We need the visible top layer of a slung chair seat, 3,000 a year, wiped clean with a damp cloth. It hangs between two level 16 mm rails, 430 mm apart and 480 mm above the floor, and must slide on and off them ready sewn. The seat's middle has to lie 370 to 460 mm above the floor. At each rail it must hang more steeply than 27.5° below level, or the sitter's weight will draw the rails in. The pull is 1,190 N across the seat. A 0.5 mm canvas lining of the same outline, sewn beneath, keeps it from stretching. A 0.4 mm binding wraps both layers at front and rear, and the finished depth is 350 mm.

Leather wipes clean and bends round a rail without cracking. The pull is only 1,190 / 350 = 3.4 N/mm, and the lining takes the stretch, so 1.5 mm is thick enough.

I let the seat hang at 29°, a little steeper than the limit. Its middle then lies at 413 mm. At 22° it would be at 430 mm, but would draw the rails in under the sitter.

The piece is a single strip about 630 mm long, cut flat on a steel-rule die. It is 347 mm wide, which leaves room for the binding. Each end passes over its rail, returns underneath and overlaps the seat by 20 mm for the seam. The sleeve is 16.9 mm across when taut, and opens wider when slack so that the rail slides in. With the flap underneath, the top has no loose edge at the rail.

The part in FreeCAD (millimetres):

```python
"""Seat. The origin lies midway between the rails' centres, 480 mm above the floor; +y is up."""

from math import copysign, cos, radians, sin
import FreeCAD as App
import Part
from FreeCAD import Vector

RAIL_D = 16
SPREAD = 215  # from the middle to a rail
LEATHER_T, LINING_T = 1.5, 0.5  # the lining of polyester canvas keeps the leather from stretching
SLING_T = LEATHER_T + LINING_T
HEM_T = 0.4
HEM_R = SLING_T / 2 + HEM_T
FOLD_R = 10  # where the two layers part beside a seam
LAP, LAP_GAP = 20, 2 * HEM_T + 0.1  # the flap beyond the seam
SEAT_DEPTH = 350
SEAT_SLOPE = 29
SEAT_BORE, SEAT_FLARE = RAIL_D + 2 * HEM_T + 0.1, 14  # as drawn taut; slack, the loop opens to about 30 across


def sling_route(half_span, slope, bore, flare):
    """Half of a sling's mid-line, from its middle round the sleeve to the end of the flap.

    Gives the middle's height above the sleeves' centres, and rows of (turn, radius, straight after it).
    """
    s, f = radians(slope), radians(flare)
    sleeve_r, layer = (bore + SLING_T) / 2, (SLING_T + LAP_GAP) / 2
    flank = (sleeve_r * cos(f) - layer - FOLD_R * (1 - cos(f))) / sin(f)
    reach = (sleeve_r + FOLD_R) * sin(f) + flank * cos(f) + LAP
    sag_r = (half_span - reach * cos(s)) / sin(s) - layer
    middle = layer * cos(s) - reach * sin(s) - sag_r * (1 - cos(s))
    return middle, [(slope, sag_r, LAP), (flare, FOLD_R, flank), (-180 - 2 * flare, sleeve_r, flank), (flare, FOLD_R, LAP)]


SEAT_ROUTE = sling_route(SPREAD, SEAT_SLOPE, SEAT_BORE, SEAT_FLARE)
LEATHER = (LEATHER_T, LINING_T / 2)


def sling_line(route, lift=0):
    """The points of a whole route from flap to flap, lifted toward the leather's grain side.

    A straight leads to the second point, then an arc through the third to the fourth, and so on; a straight ends it.
    """
    middle, rows = route
    x, y, way = 0, middle + lift, 0
    start, half = Vector(x, y, 0), []
    for turn, radius, straight in rows:
        r = copysign(radius, turn) - lift  # negative where the route turns clockwise
        cx, cy = x - r * sin(way), y + r * cos(way)
        for angle in (way + radians(turn) / 2, way + radians(turn)):
            x, y = cx + r * sin(angle), cy - r * cos(angle)
            half.append(Vector(x, y, 0))
        way += radians(turn)
        x, y = x + straight * cos(way), y + straight * sin(way)
        half.append(Vector(x, y, 0))
    half = half[1:]  # the middle arc runs through the start, from side to side
    return [Vector(-p.x, p.y, 0) for p in reversed(half)] + [start] + half


def draw_line(points):
    """Draw a sling line on from its first point."""
    edges = []
    for i in range(1, len(points) - 1, 3):
        edges.append(Part.makeLine(points[i - 1], points[i]))
        edges.append(Part.Arc(points[i], points[i + 1], points[i + 2]).toShape())
    edges.append(Part.makeLine(points[-2], points[-1]))
    return edges


def make_ply(route, width, thickness, lift):
    """Leather or lining: one strip, with a sleeve folded at each end. The sleeves lie along z, the grain faces +y."""
    grain = sling_line(route, lift + thickness / 2)
    back = sling_line(route, lift - thickness / 2)[::-1]
    outline = draw_line(grain) + [Part.makeLine(grain[-1], back[0])]
    outline += draw_line(back) + [Part.makeLine(back[-1], grain[0])]
    face = Part.Face(Part.Wire(outline))
    half_width = width / 2 - HEM_R
    face.translate(Vector(0, 0, -half_width))
    return face.extrude(Vector(0, 0, 2 * half_width))


result = make_ply(SEAT_ROUTE, SEAT_DEPTH, *LEATHER)
Part.show(result)
```
